Some grippers on a robot tool take their air through the side, so the open tail of their cylinder has to be shut. This part shuts it.

Heights are measured from the gripper's tail face:
- The register bore is 15 mm. It ends in a narrow shoulder at 4.3.
- A standard 15 mm bore circlip holds the part from below, its upper face at 1.8.
- The piston comes down to 4.6 and must not touch.
- The joint is sealed with an O-ring 13 x 1, pushed in from the tail past the circlip's groove.
- The air reaches 7 bar, which puts 124 N on the part.

It must come out again for service. Forty are needed a year.

Shoulder and circlip leave 2.5 mm between them, so that is the thickness of the disc. At 7 bar it bends with roughly 8 MPa, and 6061 is ample. It is turned from bar.

The diameter is 14.95 mm, which slides into the register by hand. For service, vent the gripper before the circlip comes off. A puff of air through the gripper's side port then pushes the disc out again. Hold the tail down on a thick rag and wear safety glasses for this, because 7 bar would shoot out a disc of 1 g. The upper edge has a 0.15 mm chamfer to start it in the bore. The lower edge stays sharp, so the full face rests on the circlip.

The O-ring's groove sits in the middle of the rim, 1.3 mm wide with a floor of 13.3 mm. That leaves 0.85 mm for a 1 mm cord, a squeeze of 15%, and 0.6 mm of metal on either side of the groove. The top ends level with the shoulder at 4.3 mm, so the piston clears it by 0.3 mm.

The model, in CadQuery:

```python
"""Blind cover. Its lower face lies on z = 0, which is 1.8 above the gripper's tail face."""

import cadquery as cq

LEAD = 0.3  # twice the lead-in chamfer of the upper edge
RUN = 0.05  # play of what slides or turns
REGISTER_D, REGISTER_Z = 15, 4.3
COVER_Z = 1.8
SEAL_GROOVE_W = 1.3
SEAL_DEPTH = 0.85
COVER_T = REGISTER_Z - COVER_Z


def groove(outside, floor, start, width):
    """Corners of a groove round a plug, from below."""
    return [(outside / 2, start), (floor / 2, start), (floor / 2, start + width), (outside / 2, start + width)]


def cover_section():
    r, edge = (REGISTER_D - RUN) / 2, LEAD / 2
    return [
        (0, 0),
        (r, 0),
        *groove(2 * r, REGISTER_D - 2 * SEAL_DEPTH, (COVER_T - SEAL_GROOVE_W) / 2, SEAL_GROOVE_W),
        (r, COVER_T - edge),
        (r - edge, COVER_T),
        (0, COVER_T),
    ]


cover = cq.Workplane("XZ").polyline(cover_section()).close().revolve(360, (0, 0), (0, 1))

result = cover
```
